A 210 g horn loudspeaker hangs under the flat tray of a delivery drone and has to be aimed by tilting. It is 56 mm wide at its pivot, with an M4 thread in each end, and the pivot lies 75 mm below the tray. Beside the pivot its body is 52 mm across, and its mouth swings within 61 mm of the pivot. The tray offers two M4 bolt holes, 14 mm either side of the speaker's middle. Expect rotor vibration, rain and landings of 2 g; 200 a year.

Two side pivots and two bolts on top ask for a U, and a bent strip gives it in one piece without joints. The strip is 14 mm wide, cut from 3 mm sheet in 5052-H32, which takes a 3 mm inside bend radius and resists rain without a coating.

The legs stand 56 mm apart inside, so the speaker's ends bear on them and the two pivot screws clamp the tilt. With the top 3 mm thick, 72 mm remain above the pivot, so the mouth swings clear of the top. The legs run 7 mm past the pivot's axis.

Load is small. If one leg took a 2 g sideways jolt alone, 4.1 N × 75 mm over 21 mm³ would be 15 MPa. All four holes are 4.5 mm, drilled after bending so that the two pivot holes line up.

The model, in build123d:

```python
"""Stirrup. The loudspeaker's U bracket; z = 0 lies against the tray."""

from build123d import *

CLEAR = {2: 2.4, 2.5: 2.9, 3: 3.4, 4: 4.5, 5: 5.5}
TRAY_Z = 256
HORN_AT = (0, 108, 181)
STIRRUP_SPAN = 56
STIRRUP_W = 14
STIRRUP_T = 3
STIRRUP_BOLT_X = 14
UP = (Align.CENTER, Align.CENTER, Align.MIN)
SIDES = (1, -1)


def hole(at, along, d, depth, point=False):
    """A hole from a point along a direction, flat-bottomed or ending in the drill's point."""
    with Locations(Plane(at, z_dir=along)):
        Cylinder(d / 2, depth, align=UP, mode=Mode.SUBTRACT)
        if point:
            with Locations((0, 0, depth)):
                Cone(d / 2, 0, 0.3 * d, align=UP, mode=Mode.SUBTRACT)


STIRRUP_DROP = TRAY_Z - HORN_AT[2]

half = STIRRUP_SPAN / 2
with BuildPart() as part:
    with BuildSketch(Plane.XZ) as section:
        Rectangle(STIRRUP_SPAN + 2 * STIRRUP_T, STIRRUP_DROP + STIRRUP_W / 2, align=(Align.CENTER, Align.MAX))
        fillet(section.vertices().group_by(Axis.Y)[-1], 2 * STIRRUP_T)
        with Locations((0, -STIRRUP_T - 50)):
            RectangleRounded(STIRRUP_SPAN, 100, STIRRUP_T, mode=Mode.SUBTRACT)
    extrude(amount=STIRRUP_W / 2, both=True)
    hole((-half - 5, 0, -STIRRUP_DROP), (1, 0, 0), CLEAR[4], STIRRUP_SPAN + 10)
    for s in SIDES:
        hole((s * STIRRUP_BOLT_X, 0, 0), (0, 0, -1), CLEAR[4], STIRRUP_T)

result = part.part
```
